A 2.3 kg motion sensor lies fore and aft above the crossbar of a survey boat. Design the base that carries its two holders. It must stay stiff, since any sag shows up as a false angle.

Datum: the centre of the crossbar, x forward. Two flat-topped aluminium rails, 31 mm wide, run across at x ±99, with 1/4-20 threads at y ±57. The holders need M5 threads at (-80, ±26) and (83, ±38). A cable tie round the sensor passes down at (16, ±26).

Below, at x ±66, y ±66, are four hand nuts that sweep a 14 mm radius. They must spin up and off with the sensor in place. The sensor is 99 mm across, on the centreline. Spray and salt; 300 a year, without dies.

This can be one flat plate bridging the two rails. I laser-cut it from 5052 aluminium, the rails' own metal, and hard anodise it against salt. At 6 mm it takes M5 threads directly, tapped in a jig.

Four notches of 21 mm radius leave 7 mm round the sweep of each hand nut, so the nuts come off upward past the plate. Ears reach out to y ±67 for the four rail screws. Their heads lie just outside the sensor's width, so a straight driver reaches them from above.

A window of 66 × 56 mm lies behind the centre. The narrowest section, between window and notches, has 36 mm of metal. Even if the whole 198 mm span were that narrow, 23 N in the middle would bend it by less than 0.1 mm. Two 8 mm holes pass the cable tie.

The part in FreeCAD (millimetres):

```python
"""Sensor plate."""

import math

import FreeCAD as App
import Part
from FreeCAD import Vector

CLEAR_D = 7
RAIL_X = 99
PLATE_X, PLATE_Y, PLATE_T = (-118, 109), 62, 6
PLATE_SCREW_Y, PLATE_EAR_Y = 57, 67  # a straight driver passes the sensor
PLATE_NOTCH_R = 21
MOUNT_SCREW = (-80, 26)
SADDLE_X = 83
SADDLE_SCREW_Y = 38
TIE_X = 16
TIE_SLOT_Y = 26
TIE_SLOT_D = 8
PLATE_WINDOW = [(-66, -28, 8), (0, -28, 8), (0, 28, 8), (-66, 28, 8)]
PLATE_TAPPED = [(x, s * y) for x, y in (MOUNT_SCREW, (SADDLE_X, SADDLE_SCREW_Y)) for s in (-1, 1)]
STUD_AT = 66


def plan(corners):
    """A face from corners (x, y, radius)."""
    points = [Vector(x, y, 0) for x, y, radius in corners]
    arcs = []
    for i, (x, y, radius) in enumerate(corners):
        corner = points[i]
        back = (points[i - 1] - corner).normalize()
        ahead = (points[(i + 1) % len(points)] - corner).normalize()
        half = back.getAngle(ahead) / 2
        reach = radius / math.tan(half)
        middle = (back + ahead).normalize() * (radius / math.sin(half) - radius)
        arcs.append((corner + back * reach, corner + middle, corner + ahead * reach))
    edges = []
    for i, (start, middle, end) in enumerate(arcs):
        edges.append(Part.LineSegment(arcs[i - 1][2], start).toShape())
        edges.append(Part.Arc(start, middle, end).toShape())
    return Part.Face(Part.Wire(edges))


up = Vector(0, 0, PLATE_T)
window = plan(PLATE_WINDOW)
outline = plan([
    (PLATE_X[0], -PLATE_EAR_Y, 4),
    (PLATE_X[1], -PLATE_EAR_Y, 4),
    (PLATE_X[1], PLATE_EAR_Y, 4),
    (PLATE_X[0], PLATE_EAR_Y, 4),
])
plate = outline.extrude(up)

for y in (-PLATE_EAR_Y, PLATE_Y):
    plate = plate.cut(Part.makeBox(2 * STUD_AT, PLATE_EAR_Y - PLATE_Y, PLATE_T, Vector(-STUD_AT, y, 0)))
for x in (-STUD_AT, STUD_AT):
    for s in (-1, 1):
        notch = Part.makeCylinder(PLATE_NOTCH_R, PLATE_T)
        # the cylinder's seam points outwards, clear of the plate
        notch.Placement = App.Placement(Vector(x, s * STUD_AT, 0), App.Rotation(Vector(0, 0, 1), s * 90))
        plate = plate.cut(notch)
plate = plate.removeSplitter()

# upright edges where the notches meet the long sides
notch_edges = [
    e for e in plate.Edges
    if abs(e.CenterOfMass.z - PLATE_T / 2) < 0.1
    and abs(e.CenterOfMass.y) > PLATE_Y - 1
    and abs(e.CenterOfMass.x) < RAIL_X
]
plate = plate.makeFillet(3, notch_edges)

plate = plate.cut(window.extrude(up))
holes = [(x, y, CLEAR_D / 2) for x in (-RAIL_X, RAIL_X) for y in (-PLATE_SCREW_Y, PLATE_SCREW_Y)]
holes += [(TIE_X, y, TIE_SLOT_D / 2) for y in (TIE_SLOT_Y, -TIE_SLOT_Y)]
holes += [(x, y, 5 / 2) for x, y in PLATE_TAPPED]
for x, y, radius in holes:
    plate = plate.cut(Part.makeCylinder(radius, PLATE_T, Vector(x, y, 0)))

result = plate.removeSplitter()
Part.show(result)
```
